A wheel drive on a patrol vehicle needs a mount that stiffens the hull's 1.5 mm steel wall behind it, 800 a year at four to a vehicle. Measured from the axle, the steel floor's top lies 23.5 mm below; the gearbox, 45 mm across, bears on the mount's inner face with four M5 threads at 45 degrees on a 37 mm circle, and a 26 mm housing spigot comes in through the wall. The wheel loads the wall with up to 17 N m that tries to fold it about a fore-and-aft line, and the gearbox adds 10 N m of torque. On the floor, the mount must stay within 46 mm fore and aft of the axle and 36 mm of the wall.

The 17 N m bends the wall about a horizontal line, so the stiffness has to stand upright and reach inward. A channel folded from 3 mm DC01 does that: 70 mm wide, 56 high, with legs 33 mm deep overall. The two legs alone give 2 × 3 × 33² / 6 = 1,089 mm³, so they see 16 MPa.

Steel welds to both wall and floor, and the legs stand on the floor. Between the 4 mm inner bend radii the web is flat for 56 mm, so the 45 mm gearbox face sits fully on it.

The 26.5 mm hole clears the spigot. Four 5.5 mm holes pass the M5 screws, each with 10 / (4 × 0.0185) = 135 N of torque load. The legs' upper inner corners are cut off at 12 mm.

The part in CadQuery (millimetres):

```python
"""Motor mount. x is up, y fore and aft, z outward along the axle; the origin is on the axle, in the face that the gearbox bears on."""

import cadquery as cq

SHEET = 1.5
FLOOR_Z = 60
INSIDE_Z = FLOOR_Z + SHEET
CLEAR = {2: 2.4, 3: 3.4, 4: 4.5, 5: 5.5, 6: 6.6}  # clearance holes
TYRE_R = 85
DRIVE_PCD = 37
MOUNT_T, MOUNT_W, MOUNT_H, MOUNT_DEPTH = 3, 70, 56, 30
WALL_HOLE = 26.5


def block(width, z1, r):
    """A block from the open side of the mount up to z1, with its upper long edges rounded."""
    return (
        cq.Workplane("XY", origin=(foot, 0, -MOUNT_DEPTH))
        .box(MOUNT_H, width, MOUNT_DEPTH + z1, centered=(False, True, False))
        .edges("|X and >Z")
        .fillet(r)
    )


foot = INSIDE_Z - TYRE_R

holes = (
    cq.Workplane("XY")
    .circle(WALL_HOLE / 2)
    .polarArray(DRIVE_PCD / 2, 45, 360, 4)
    .circle(CLEAR[5] / 2)
    .extrude(MOUNT_T)
)

mount = (
    block(MOUNT_W, MOUNT_T, 2 * MOUNT_T + 1)
    .cut(block(MOUNT_W - 2 * MOUNT_T, 0, MOUNT_T + 1))
    .faces("<Z")
    .edges("|Y and >X")
    .chamfer(12)
    .cut(holes)
)

result = mount
```
